Two forks of a hand tool's universal joint face each other at right angles, and this part links them and carries 30 N m from one to the other. Each fork has a slot 12.2 mm wide with its floor 8 mm from its own pin and a 2 mm radius where the floor meets each side, and each pin has a 4.9 mm shank that passes right through. The forks must swing at least 40 degrees each way, and the joint should be short, with the pins no more than 8 mm apart.

Each pivot also needs steady friction from a disc spring round the pin, 10 mm outside, 5.2 mm inside and 0.25 mm thick. It is 0.55 mm high when free and should work at 0.4 mm, between this part and one side of the slot. The joint is oiled, and we build 6,000 tools a year with one of these in each.

Drawn 12 mm square bar fits a 12.2 mm slot with 0.2 mm of play and needs no grinding on its sides. I use 42CrMo4, sawn, bevelled on the lathe, drilled, hardened and blackened; the oil in the joint protects it.

The two 5 mm holes cross at right angles, 6 mm apart, which leaves a 1 mm web between them. Closer than 5 mm they would break into each other.

Each end lies 5.5 mm past its pin. Left square, it would sweep 8.1 mm and hit the 8 mm floor, so both ends are bevelled at 45 degrees to 10.6 mm diameter and sweep 7.7 mm. Round bevels are a plain lathe cut, and they also take the block's corners clear of the 2 mm radii beside the floor, which flat bevels would hit.

One mouth of each hole has a 10.2 mm recess that centres the disc spring. It is 0.2 mm deep, which with the 0.2 mm of play gives the 0.4 mm working height. Drawn bar may be 0.11 mm under size, which would take most of the spring's 0.15 mm squeeze, so the recess floor is held 11.8 mm from the opposite side, within 0.04 mm, and not measured from its own mouth.

CAD program (CadQuery, mm):

```python
"""Centre block."""

import cadquery as cq

SLOT_W = 12.2
HOLE_D = 5
PITCH = 6  # pin to pin
BLOCK_W = 12
BLOCK_R = 0.5
BLOCK_END = 5.5  # pin to the block's end
BLOCK_TIP_D = 10.6  # the ends are bevelled to this at 45 degrees
WASHER_OD = 10
WASHER_FREE = 0.55
WASHER_H = WASHER_FREE - 0.15
RECESS_D = WASHER_OD + 0.2  # centres the washer on the hole
RECESS_DEPTH = WASHER_H - (SLOT_W - BLOCK_W)
PIVOTS = (
    cq.Workplane("ZX", origin=(0, BLOCK_W / 2, 0)),
    cq.Workplane("ZY", origin=(-BLOCK_W / 2, 0, PITCH)),
)

tip, low, high = BLOCK_TIP_D / 2, -BLOCK_END, PITCH + BLOCK_END
bevels = (
    cq.Workplane("XZ")
    .polyline([(0, low), (tip, low), (tip + BLOCK_END, 0), (tip + BLOCK_END, PITCH), (tip, high), (0, high)])
    .close()
    .revolve(360, (0, 0), (0, 1))
)

block = (
    cq.Workplane("XY", origin=(0, 0, -BLOCK_END))
    .box(BLOCK_W, BLOCK_W, PITCH + 2 * BLOCK_END, centered=(True, True, False))
    .edges("|Z")
    .fillet(BLOCK_R)
    .intersect(bevels)
)
for pivot in PIVOTS:
    block = block.copyWorkplane(pivot).cboreHole(HOLE_D, RECESS_D, RECESS_DEPTH)

result = block
```
